A robot's tilting hand hangs in this fork, which turns with the forearm. From the tilt axis, a forearm flange (120 mm spigot, sixteen M10 screws on 196 mm) lies 495 mm behind. The hand is 143 mm wide, 183 at its round rim 121 to 154 mm ahead and 200 at its tool flange 180 to 200 mm ahead, and swings ±120°. On the left sits its gearbox (186 mm body, 221 mm flange seated 106 mm out, sixteen M8 on 204 mm), and on the right a journal (88 mm spigot, seat 104 mm out). A motor, 110 mm across and 188 long with a 70 mm spigot, lies crosswise 271.5 mm behind. It drives the gearbox through an idler at 156 mm, in oil. Cables come from the forearm to this motor, and over the right cheek to the hand. Bolted covers close both sides. Two 40 × 54 mm dampers sit 184 mm behind and 51 mm above and below, facing 31° outward. Tilt peaks at 1,960 Nm and roll at 2,400. Spray and spatter; 1,500 a year.

Motor, gears and both hand bearings must keep their places to each other, so one casting holds them all. Ductile iron, sand cast with cores, makes the fork and the motor's room in one piece. Its seats are then machined from three sides.

The cheeks stand 168 mm apart, and curved reliefs 11 mm deep let the hand's wider rim swing through. The tool flange passes outside the cheeks, and the reliefs give its edge room at full tilt. The left one is 49 mm thick, because it holds a gear pocket 25 mm deep and the gearbox seat behind it. The right one needs only 28 mm for the journal.

The fork's throat ends 195 mm behind the tilt axis. A 14 mm wall separates it from the motor's room, which begins at 209 mm; the motor's near side is at 216.5. A 124 mm opening on the right lets the motor in. A solid pad in the throat gives both dampers their seats.

At the rear, sixteen M10 screws at 43 kN hold 16 × 43 × 0.12 × 0.098 = 8 kNm by friction, well over the roll drive's peak. The outside is painted.

The part in build123d (millimetres):

```python
"""Wrist housing. The tilt axis is the y axis; the front is -x and the left side -y."""

import math
from functools import cache
from typing import NamedTuple
from build123d import *

def point(face, level, u=0, v=0):
    return Vector(*{"X": (level, u, v), "Y": (u, level, v), "Z": (u, v, level)}[face[-1]])


def normal(face):
    return point(face, -1 if face[0] == "-" else 1)


def facing(face, level=0, u=0, v=0):
    """A place on a face, with its z axis looking out."""
    return Location(Plane(point(face, level, u, v), x_dir=(0, 1, 0) if face[1] == "X" else (1, 0, 0), z_dir=normal(face)))


def polar(radius, angle, centre=(0, 0)):
    return centre[0] + radius * math.cos(math.radians(angle)), centre[1] + radius * math.sin(math.radians(angle))


def ring(radius, count, first=0, centre=(0, 0)):
    return [polar(radius, first + 360 * k / count, centre) for k in range(count)]


def grid(us, vs):
    return [(u, v) for u in us for v in vs]


def box(u0, u1, v0, v1, radius=0):
    return [(u0, v0, radius), (u1, v0, radius), (u1, v1, radius), (u0, v1, radius)]


def flipped(corners):
    return [(u, -v, *r) for u, v, *r in reversed(corners)]


def both_sides(corners):
    return corners + flipped(corners)


PITCH = {3: 0.5, 4: 0.7, 5: 0.8, 6: 1, 8: 1.25, 10: 1.5, 12: 1.75, 16: 2, 20: 2.5, 24: 3}
CLEARANCE = {3: 3.4, 4: 4.5, 5: 5.5, 6: 6.6, 8: 9, 10: 11, 12: 13.5, 16: 17.5}
HEAD = {3: (5.5, 2.5), 4: (7, 3), 5: (8.5, 4), 6: (10, 5), 8: (13, 6), 10: (16, 8), 12: (18, 10), 16: (24, 14)}  # ISO 4762: head, key
WASHERS = {8: (8.4, 16, 1.6), 16: (17, 28, 2.5)}  # ISO 7089 and ISO 7092: bore, outside, thickness


class Drilling(NamedTuple):
    """A hole of diameter d; with a pitch it is tapped so deep, and drilled three pitches further."""
    at: Vector
    way: Vector
    d: float
    depth: float
    pitch: float = 0
    reamed: bool = False


class Seat(NamedTuple):
    """A machined round pocket, from the level of its mouth to that of its floor."""
    face: str
    centre: tuple
    d: float
    mouth: float
    floor: float
    lead: float = 1


def holes(face, level, spots, d, depth, pitch=0, reamed=False):
    return [Drilling(point(face, level, *s), -normal(face), d, depth, pitch, reamed) for s in spots]


class Bolts(NamedTuple):
    """Screws whose heads bear at one level of a link, and pass through grip before their thread takes hold."""
    link: Location
    face: str
    level: float
    spots: list
    d: int
    length: float
    grip: float = 0
    sunk: float = 0
    fine: float = 0
    washer: float = 0

    def places(self):
        return [self.link * facing(self.face, self.level, *s) for s in self.spots]

    def bores(self, piece, start, d, depth, pitch=0):
        planes = [Plane((piece or self.link).inverse() * p) for p in self.places()]
        return [Drilling(p.origin - p.z_dir * start, -p.z_dir, d, depth, pitch) for p in planes]

    def clear(self, piece=None):
        return self.bores(piece, 0, CLEARANCE[self.d], self.grip + 1)

    def tapped(self, piece=None, depth=0):
        pitch = self.fine or PITCH[self.d]
        return self.bores(piece, self.grip, self.d, depth or math.ceil(self.length - self.grip + 2 * pitch), pitch)

    @property
    def skin(self):
        return self.level + (self.sunk if self.face[0] == "+" else -self.sunk)

    @property
    def bearing_d(self):
        return WASHERS[self.d][1] if self.washer and self.sunk else HEAD[self.d][0]

    def counterbores(self):
        return [Seat(self.face, s, self.bearing_d + 2, self.skin, self.level, 0) for s in self.spots]


SPOT_FACE = 2


def mounts(link, face, level, spots):
    return Bolts(link, face, level, spots, 6, 8)


GAUGE = (6, 8)  # a reamed hole on each side of a joint: they take the two pins of the mastering gauge when the axis is at zero


class Dowel(NamedTuple):
    """It stands half on each side of a joint face."""
    place: Location
    d: float
    length: float

    def hole(self, piece, way):
        face = Plane(piece.inverse() * self.place)
        return [Drilling(face.origin, face.z_dir * way, self.d, self.length / 2 + 1, reamed=True)]


OVERRUN = 1  # degrees from the end of a range to its damper


class Stop(NamedTuple):
    """A cast lug between two dampers; spread is the angle from its middle to the seat of the damper that it touches."""
    angle: float
    spread: float
    inner: float
    outer: float
    level: float
    height: float

    def lug(self, inner=0):
        corners = [Vector(r, way * self.height).rotate(Axis.Z, self.angle - way * self.spread) for way in (1, -1) for r in (inner or self.inner, self.outer)[::way]]
        return [(p.X, p.Y, 4) for p in corners]

    def seats(self, centre, low, high):
        return [Pos(point("Y", self.level, *centre)) * Rot(0, way * (self.spread + OVERRUN) - self.angle - turn, 0) * Pos((self.inner + self.outer) / 2, 0) * Rot(0, 90 - 90 * way, 0)
                for turn, way in ((low, 1), (high, -1))]


class Gear(NamedTuple):
    module: float
    teeth: int
    z0: float
    z1: float
    shift: float = 0
    backlash: float = 0.12  # off its teeth

    @property
    def radius(self):
        return self.module * self.teeth / 2

    @property
    def tip(self):
        return self.radius + self.module * (1 + self.shift)


def meshed(gear, centre, turn, mate, mate_centre):
    """The turn at which the mate's teeth stand in the gaps of the gear."""
    line = math.degrees(math.atan2(mate_centre[1] - centre[1], mate_centre[0] - centre[0]))
    return line + 180 + (180 + (line - turn) * gear.teeth) / mate.teeth


GROOVES = {2: (1.5, 2.65), 3: (2.5, 4.15)}  # an O-ring's cord, then depth and width of its groove


class ORing(NamedTuple):
    """It lies round a spigot of diameter d; or, with a way, in a face that looks that way along z, and d is its bore."""
    d: float
    level: float
    cord: float = 3
    way: int = 0

    @property
    def bore(self):
        return self.d if self.way else self.d - 2 * GROOVES[self.cord][0]

    @property
    def middle(self):
        return self.level - self.way * (GROOVES[self.cord][0] - self.cord / 2)

    @property
    def groove(self):
        (depth, width), r, z = GROOVES[self.cord], self.bore / 2, self.level
        return box(r, r + width, z, z - self.way * depth) if self.way else box(r, r + depth, z - width / 2, z + width / 2)


class Motor(NamedTuple):
    """The flange is at z = 0 and the shaft points to -z; a round motor has no flat."""
    width: float
    flat: float
    length: float
    bolt_radius: float
    screw: int
    spigot: float
    shaft: float
    reach: float
    gland: float = 0
    flange: float = 18

    @property
    def shoulder(self):
        return self.reach - 1.5 * self.shaft

    @property
    def seal(self):
        return ORing(self.spigot, -3, 2) if self.flat else ORing(self.width - 10, 0, 2, -1)

    def screws(self, at, length):
        return Bolts(at, "+Z", self.flange, ring(self.bolt_radius, 4, 45), self.screw, length, self.flange)


class Reducer(NamedTuple):
    """The output face is at z = 0 and the motor lies toward +z."""
    flange: float
    body: float
    output: float
    bore: float
    nose: float
    flange_from: float
    flange_to: float
    length: float
    cord: float
    seal_level: float
    face_bores: tuple = ()

    @property
    def seal(self):
        return ORing(self.body, self.seal_level, self.cord)

    @property
    def face_seals(self):
        return [ORing(d, 0, self.cord, -1) for d in self.face_bores]


SHOULDER = (-320, 780)
LOWER_ARM = 1075
ELBOW_OFFSET = 200
FOREARM = 1142
POSE = (9, -65, 70, -25, 116, 0)
RANGES = ((-180, 180), (-65, 80), (-180, 70), (-300, 300), (-120, 120), (-300, 300))
CENTRE = (0, 0)
TUBE = (0, ELBOW_OFFSET)
FRAME = Rot(0, 0, POSE[0])
LOWER = FRAME * Pos(point("Y", 0, *SHOULDER)) * Rot(0, -POSE[1], 0)
UPPER = LOWER * Pos(0, 0, LOWER_ARM) * Rot(0, -POSE[2], 0)
FORK = UPPER * Pos(-FOREARM, 0, ELBOW_OFFSET) * Rot(-POSE[3], 0, 0)
HAND = FORK * Rot(0, -POSE[4], 0)
DRAFT = 2
GASKET_GAP = 0.8
FOAM_GAP = 2
DAMPER, SMALL_DAMPER, DAMPER_GRIP = (60, 54, 50), (40, 54, 40), 12
TILT_MOTOR = Motor(110, 0, 188, 43, 8, 70, 19, 50)
REDUCER_5 = Reducer(221, 186, 160, 30.1, 20, 48, 62, 80, 2, 38, (148,))
REDUCER_6 = Reducer(183, 152, 128, 28, 7, 22, 40, 69.5, 2, 48)
STOP_2 = Stop(110, 22, 180, 242, 71, DAMPER[2])
DAMPERS_2 = STOP_2.seats(SHOULDER, *RANGES[1])
STOP_3 = Stop(205, 25, 170, 212, 231, SMALL_DAMPER[2])
DAMPERS_3 = STOP_3.seats(CENTRE, -RANGES[2][1], -RANGES[2][0])
AXIS_4 = UPPER * facing("+X", 0, *TUBE)
TUBE_AT = AXIS_4 * Rot(0, 0, -POSE[3])
WRIST_JOINT = 495  # from the wrist's centre
TUBE_FRONT = WRIST_JOINT - FOREARM
FORK_HALF = 84
THROAT = 195
GEAR_FACE = -133
GEAR_FLOOR = -108
CABLE_FACE = 112
MOTOR_5_SEAT = -92
REDUCER_5_FACE = -58
WRIST_ROWS = [(180, -122, 107, 132, 42), (250, -122, 107, 132, 48), (320, -120, 107, 126, 66), (390, -113, 107, 115, 88), (450, -107, 106, 108, 99), (480, -106, 106, 107, 101)]
GEAR_CHEEK, GEAR_SIDE, GEAR_WINDOW, GEAR_POCKET, GEAR_SIDE_ROOM = [box(-r, 218 + r, -r, r, r - 1) for r in (128, 126, 112, 106, 104)]
GEAR_SIDE_RADIUS = 119
FORK_RELIEF, FORK_RELIEF_SWEEP = [(108, FORK_HALF - 2), (214, FORK_HALF - 2), (202, 95, 4), (116, 95, 4)], 290  # the hand's rim and the edge of its tool flange swing in it
CABLE_CHEEK = both_sides([(-142, -26, 36), (-62, -100, 130), (372, -100, 70), (440, -50, 40), (484, -48, 10)])
WRIST_HOLLOW = [(209, -95, 93, 80, 30), (250, -95, 93, 116, 34), (320, -95, 93, 112, 40), (390, -94, 93, 101, 72), (456, -88, 88, 90, 82)]  # it follows the throat, a wall behind it
WRIST_MOUNT = mounts(FORK, "+Y", CABLE_FACE, [(340, 50)])
WRIST_TOOLING = grid((55, 163), (-GEAR_SIDE_RADIUS, GEAR_SIDE_RADIUS))
WRIST_PASSAGE = box(300, 412, -40, 40, 25)
WHEEL_5, IDLER, PINION_5 = Gear(3, 47, 140, 152), Gear(3, 57, 140, 152), Gear(3, 20, 138, 153)
IDLER_SPOT = (WHEEL_5.radius + IDLER.radius, 0)
MOTOR_5_SPOT = (IDLER_SPOT[0] + IDLER.radius + PINION_5.radius, 0)
AXIS_5, AXIS_6 = FORK * facing("-Y"), HAND * facing("+X")
IDLER_TURN = meshed(WHEEL_5, CENTRE, 0, IDLER, IDLER_SPOT)
IDLER_AT = AXIS_5 * Pos(*IDLER_SPOT) * Rot(0, 0, IDLER_TURN)
MOTOR_5_AT = FORK * facing("+Y", MOTOR_5_SEAT, *MOTOR_5_SPOT)
REDUCER_5_AT, OUTPUT_5_AT = FORK * facing("-Y", REDUCER_5_FACE), HAND * facing("-Y", REDUCER_5_FACE)
IDLER_BOSS = 50
IDLER_FOOT = 116
STUD_FLOOR = 107
STUD_SINK = 146
JOURNAL_AT = FORK * facing("+Y")
REDUCER_6_FACE = -176
BELL_RADIUS = REDUCER_6.flange / 2
DAMPERS_5 = [Rot(0, -way * (RANGES[4][1] + OVERRUN), 0) * facing(face, -way * (BELL_RADIUS + SMALL_DAMPER[2]), -138) for way, face in ((1, "+Z"), (-1, "-Z"))]
THROAT_PAD_HALF, THROAT_PAD = 32, both_sides([(p.X, p.Z) for p in [(DAMPERS_5[0] * Pos(u, 0, 0)).position for u in (24, -30)]])
DAMPERS_AT = [link * seat for link, seats in ((FRAME, DAMPERS_2), (UPPER, DAMPERS_3), (FORK, DAMPERS_5)) for seat in seats]
DAMPER_SCREWS = [Bolts(at, "+Z", DAMPER_GRIP, [CENTRE], 8, 25, DAMPER_GRIP) for at in DAMPERS_AT]
DOWEL_4, DOWEL_5, DOWEL_6 = [Dowel(place, 8, 16) for place in (TUBE_AT * Pos(98, 0, TUBE_FRONT), OUTPUT_5_AT * Pos(0, 44), AXIS_6 * Pos(0, 55, REDUCER_6_FACE))]
WRIST_SCREWS = Bolts(TUBE_AT, "+Z", TUBE_FRONT + 20, [polar(98, a + b) for a in (45, 135, 225, 315) for b in (-16.5, -5.5, 5.5, 16.5)], 10, 40, 20)
REDUCER_5_SCREWS = Bolts(REDUCER_5_AT, "+Z", REDUCER_5.flange_to, ring(102, 16, 11.25), 8, 25, 14)
MOTOR_5_SCREWS = Bolts(MOTOR_5_AT, "-Z", GEAR_FLOOR - MOTOR_5_SEAT, ring(TILT_MOTOR.bolt_radius, 4, 45), 8, 30, MOTOR_5_SEAT - GEAR_FLOOR)
IDLER_SCREW = Bolts(IDLER_AT, "+Z", STUD_SINK, [CENTRE], 8, 50, STUD_SINK - STUD_FLOOR)
JOURNAL_SCREWS = Bolts(JOURNAL_AT, "+Z", 110, ring(54, 4, 45), 6, 16, 6)
GEAR_SIDE_AT = FORK * Pos(0, -GASKET_GAP, 0)
GEAR_SIDE_SCREWS = Bolts(GEAR_SIDE_AT, "-Y", GEAR_FACE - 14, grid((0, 109, 218), (-GEAR_SIDE_RADIUS, GEAR_SIDE_RADIUS)) + [polar(GEAR_SIDE_RADIUS, a) for a in (150, 210)]
                         + [polar(GEAR_SIDE_RADIUS, a, (218, 0)) for a in (-30, 30)], 6, 25, 14 + GASKET_GAP)
CABLE_SIDE_AT = FORK * Pos(0, FOAM_GAP, 0)
CABLE_COVER_SCREWS = Bolts(CABLE_SIDE_AT, "+Y", CABLE_FACE + 12, [(-118, 0), (424, -34), (424, 34)], 8, 25, 12 + FOAM_GAP)
WRIST_SEATS = [Seat("-Y", CENTRE, REDUCER_5.flange + 2, GEAR_FACE, -106, 0), Seat("-Y", CENTRE, REDUCER_5.body, -106, 1 - FORK_HALF),
               Seat("-Y", IDLER_SPOT, 36, -IDLER_FOOT - SPOT_FACE, -IDLER_FOOT, 0), Seat("-Y", IDLER_SPOT, 25, -IDLER_FOOT, -STUD_FLOOR, 0.5),
               Seat("-Y", MOTOR_5_SPOT, TILT_MOTOR.spigot, GEAR_FLOOR, MOTOR_5_SEAT + 4, 0), Seat("+Y", CENTRE, 126, CABLE_FACE, 104, 0), Seat("+Y", CENTRE, 88, 104, FORK_HALF - 1),
               Seat("+X", CENTRE, 120, WRIST_JOINT, WRIST_JOINT - 6)]


def outline(corners):
    """A sketch through the corners, each rounded by its radius."""
    stops = []
    for before, (u, v, *radius), after in zip(corners[-1:] + corners[:-1], corners, corners[1:] + corners[:1]):
        at = Vector(u, v)
        if not any(radius):
            stops.append((at,))
            continue
        a, b = (Vector(*before[:2]) - at).normalized(), (Vector(*after[:2]) - at).normalized()
        half = math.acos(a.dot(b)) / 2
        run, rise = radius[0] / math.tan(half), radius[0] / math.sin(half) - radius[0]
        stops.append((at + a * run, at + (a + b).normalized() * rise, at + b * run))
    with BuildSketch() as sketch:
        with BuildLine():
            for stop, following in zip(stops, stops[1:] + stops[:1]):
                if len(stop) == 3:
                    ThreePointArc(*stop)
                Line(stop[-1], following[0])
        make_face()
    return sketch.face()


def plane(axis, level):
    return {"X": Plane.YZ.offset(level), "Y": Plane.XZ.offset(-level), "Z": Plane.XY.offset(level)}[axis]


def pad(axis, corners, start, end, taper=0, edge=0, foot=0, mode=Mode.ADD):
    """Extrudes an outline along an axis; it narrows toward its end, whose edge is rounded, as its foot may be."""
    way = point(axis, end - start).normalized()
    with BuildPart() as feature:
        extrude(plane(axis, start) * outline(corners), abs(end - start), dir=way)
        if taper:
            draft([f for f in feature.faces() if abs(f.normal_at().dot(way)) < 0.5], Plane(point(axis, start), z_dir=way), taper)
        for radius, which in ((edge, -1), (foot, 0)):
            if radius:
                fillet(feature.faces().sort_by(Axis((0, 0, 0), way))[which].edges(), radius)
    add(feature.part, mode=mode)


def turned(profile, axis="Z", centre=CENTRE, sweep=360, mode=Mode.ADD):
    """Revolves a profile about an axis."""
    with BuildPart() as feature:
        revolve(Plane.XZ * outline(profile), Axis.Z, sweep)
    add(facing("+" + axis, 0, *centre) * feature.part, mode=mode)


def boss(axis, centre, d, start, end, taper=0, edge=0, mode=Mode.ADD):
    narrow = d / 2 - abs(end - start) * math.tan(math.radians(taper))
    turned([(0, start), (d / 2, start), (narrow, end, edge), (0, end)], axis, centre, mode=mode)


def bore(seats):
    for s in seats:
        r, inward = s.d / 2, math.copysign(1, s.floor - s.mouth)
        mouth = [(r + s.lead, s.mouth), (r, s.mouth + inward * s.lead)] if s.lead else [(r, s.mouth)]
        turned([(0, s.mouth), *mouth, (r, s.floor), (0, s.floor)], s.face[1], s.centre, mode=Mode.SUBTRACT)


@cache
def drilled_room(d, depth, pitch):
    r, full = (d - pitch) / 2, depth + 3 * pitch
    with BuildPart() as room:
        turned([(0, -0.5), (d / 2, -0.5), *([(d / 2, depth), (r, depth)] if pitch else []), (r, full), (0, full + 0.6 * r)])
    return room.part


def drill(drillings):
    add([Plane(h.at, z_dir=h.way) * drilled_room(h.d, h.depth, h.pitch) for h in drillings], mode=Mode.SUBTRACT)


def flowing(rows, count):
    """Rows at even steps, on curves through the given ones that never overshoot."""
    rates = [[(q - p) / (b[0] - a[0]) for p, q in zip(a, b)] for a, b in zip(rows, rows[1:])]
    slopes = [rates[0], *([2 * p * q / (p + q) if p * q > 0 else 0 for p, q in zip(a, b)] for a, b in zip(rates, rates[1:])), rates[-1]]
    for i in range(count):
        s = rows[0][0] + (rows[-1][0] - rows[0][0]) * i / (count - 1)
        k = max(n for n in range(len(rates)) if rows[n][0] <= s)
        h = rows[k + 1][0] - rows[k][0]
        t = (s - rows[k][0]) / h
        yield [(1 + 2 * t) * (1 - t) ** 2 * a + t * (1 - t) ** 2 * h * p + t * t * (3 - 2 * t) * b + t * t * (t - 1) * h * q
               for a, b, p, q in zip(rows[k], rows[k + 1], slopes[k], slopes[k + 1])]


def wrist_section(x, left, right, half, radius):
    return plane("X", x) * outline([(0, -half), (right, 4 - half, radius), (right, half - 4, radius), (0, half), (left, half - 4, radius), (left, 4 - half, radius)])


def wrist_housing_body():
    with BuildPart() as body:
        loft([wrist_section(*row) for row in flowing(WRIST_ROWS, 9)])
        turned([(0, 440), (98, 440), (110, 466, 20), (110, WRIST_JOINT), (0, WRIST_JOINT)], "X")
        pad("Y", GEAR_CHEEK, 4 - FORK_HALF, GEAR_FACE, DRAFT)
        pad("Y", CABLE_CHEEK, 50, CABLE_FACE, DRAFT)
        pad("Y", THROAT_PAD, -THROAT_PAD_HALF, THROAT_PAD_HALF)
    return body.part


def wrist_housing_room():
    with BuildPart() as room:
        pad("Y", both_sides([(-180, -170), (285, -170), (THROAT, -88, 40)]), -FORK_HALF, FORK_HALF, edge=14, foot=14)
        pad("Y", THROAT_PAD, -THROAT_PAD_HALF, THROAT_PAD_HALF, mode=Mode.SUBTRACT)
        with Locations(Rot(0, 180 - FORK_RELIEF_SWEEP / 2, 0)):
            for profile in (FORK_RELIEF, flipped(FORK_RELIEF)):
                turned(profile, "Y", sweep=FORK_RELIEF_SWEEP)
        pad("Y", GEAR_POCKET, GEAR_FACE - 30, GEAR_FLOOR, edge=2)
        boss("Y", IDLER_SPOT, IDLER_BOSS, GEAR_FLOOR, -IDLER_FOOT - SPOT_FACE, 10, 2, mode=Mode.SUBTRACT)
        loft([wrist_section(*row) for row in WRIST_HOLLOW], ruled=True)
        boss("Y", MOTOR_5_SPOT, 114, GEAR_FLOOR, MOTOR_5_SEAT, mode=Mode.SUBTRACT)
        boss("Y", MOTOR_5_SPOT, 124, 0, CABLE_FACE + 30)
        pad("Y", WRIST_PASSAGE, 0, CABLE_FACE + 30)
        boss("X", CENTRE, 76, 452, WRIST_JOINT + 40)
    return room.part


WRIST_PILOTS = holes("-Y", GEAR_FACE - 3, WRIST_TOOLING, 6.8, 55)
WRIST_HOLES = ([h for b in [WRIST_SCREWS, JOURNAL_SCREWS, GEAR_SIDE_SCREWS, CABLE_COVER_SCREWS, WRIST_MOUNT, *DAMPER_SCREWS[4:]] for h in b.tapped(FORK)]
               + REDUCER_5_SCREWS.tapped(FORK, 13) + IDLER_SCREW.tapped(FORK, 13) + DOWEL_4.hole(FORK, -1) + holes("+Z", 99, [(0, 96)], *GAUGE, reamed=True))

with BuildPart() as housing:
    add(wrist_housing_body())
    add(wrist_housing_room(), mode=Mode.SUBTRACT)
    bore(WRIST_SEATS)
    drill(WRIST_PILOTS + MOTOR_5_SCREWS.clear(FORK) + WRIST_HOLES)

result = housing.part
```
